Hands could reach a granulator's belt through the two air openings in its hood's end face. Design the panel before them that passes air and stops fingers. It should also cover the hood's front corner. y runs rearward from the screw's axis, z up from the floor.

- Hood: end face flat from z 148 to 726; corner of 47 mm radius to the front face at y -580. Openings: y -90 to 555, z 622-700; y 115-540, z 360-420.
- Four spacers, 23 mm long, on the end face at y -450/780, z 380/660, are welded to the panel and take M8 screws from inside the hood; separate ribs close the gap above and below, as far as the bends at the panel's ends.
- At y 0, z 510 a 70 mm washer comes out for service. A 135 mm cover closes this place, with three M5 screws on a 114 mm circle.
- A service strip begins 220 mm along the front face.

It bears its own weight and knocks. 120 a year.

Air has to pass and fingers must not, so the panel has 19 slots only 3 mm wide. Together they open about 190 cm². They lie 10 mm apart, which leaves 7 mm strips between them, and a 30 mm bridge divides the upper rows.

The panel is 2 mm DC01, laser-cut and 402 mm high. One corner is rolled to 50 mm inside to go round the hood. Both ends are folded back at a slant to 0.5 mm from the hood, so that no hand can reach in behind the edge. The front end stops 38 mm short of the service strip, and its corners are rounded to 22 mm. A finger still gets in at these corners, and from above or below into the wedge behind each slant, where the ribs have ended. The nearest air opening is 280 mm further on, beyond its reach.

A 90 mm hole on the screw's axis lets the 70 mm washer out with 10 mm to spare all round. The cover's three screws get 6.4 mm holes for clinch nuts, since 2 mm sheet is too thin for an M5 thread.

The part in CadQuery (millimetres):

```python
"""Drive panel."""

import cadquery as cq

SHEET = 2

AXIS_Z = 510
HOOD_X = -495
HOOD_Y = (-580, 1025)
PANEL_GAP, PANEL_Z, PANEL_ENDS = 25, (320, 722), (-313, 865)
PANEL_SLOT, PANEL_SLOTS = 3, [
    ((140, 550), [632 + 10 * k for k in range(7)]),
    ((-85, 110), [632 + 10 * k for k in range(7)]),
    ((120, 535), [370 + 10 * k for k in range(5)]),
]
SHAFT_HOLE = 90

CLINCH_HOLE = {4: 5.4, 5: 6.4, 6: 8.75}
PANEL_X, PANEL_Y, PANEL_R = HOOD_X - PANEL_GAP, HOOD_Y[0] - PANEL_GAP, 50


def inner_face(points, t):
    """The other face of a folded sheet: the metal lies to the left of the points."""
    spots = [cq.Vector(*p) for p in points]
    ways = [(b - a).normalized() for a, b in zip(spots, spots[1:])]
    back = []
    for k, spot in enumerate(spots):
        come, go = ways[max(k - 1, 0)], ways[min(k, len(ways) - 1)]
        shifted = spot + cq.Vector(0, 0, 1).cross(come + go) * (t / (1 + come.dot(go)))
        back.append((shifted.x, shifted.y))
    return back


front_end, rear_end = PANEL_ENDS
plan = [
    (HOOD_X - 2, rear_end),
    (PANEL_X, rear_end - PANEL_GAP),
    (PANEL_X, PANEL_Y),
    (front_end - PANEL_GAP, PANEL_Y),
    (front_end, HOOD_Y[0] - 2),
]
back = inner_face(plan, SHEET)

part = (
    cq.Workplane("XY", origin=(0, 0, PANEL_Z[0]))
    .polyline(plan + back[::-1])
    .close()
    .extrude(PANEL_Z[1] - PANEL_Z[0])
)

# Bends, inside radius first
middle = sum(PANEL_Z) / 2
for outer, inner, radius in zip(plan[1:-1], back[1:-1], (SHEET, PANEL_R, SHEET)):
    part = part.edges("|Z").edges(cq.selectors.NearestToPointSelector((*inner, middle))).fillet(radius)
    part = part.edges("|Z").edges(cq.selectors.NearestToPointSelector((*outer, middle))).fillet(radius + SHEET)

# Rounded corners of the front flange
part = part.faces(">X").edges("#Z").fillet(22)

# Shaft hole and the screws of its cover
shaft = cq.Workplane("YZ", origin=(PANEL_X, 0, AXIS_Z))
part = part.cut(shaft.circle(SHAFT_HOLE / 2).extrude(4, both=True))
part = part.cut(shaft.polarArray(114 / 2, 90, 360, 3).circle(CLINCH_HOLE[5] / 2).extrude(4, both=True))

# Ventilation slots
for (y0, y1), zs in PANEL_SLOTS:
    slots = (
        cq.Workplane("YZ", origin=(PANEL_X, 0, 0))
        .pushPoints([((y0 + y1) / 2, z) for z in zs])
        .slot2D(y1 - y0, PANEL_SLOT)
        .extrude(4, both=True)
    )
    part = part.cut(slots)

result = part
```
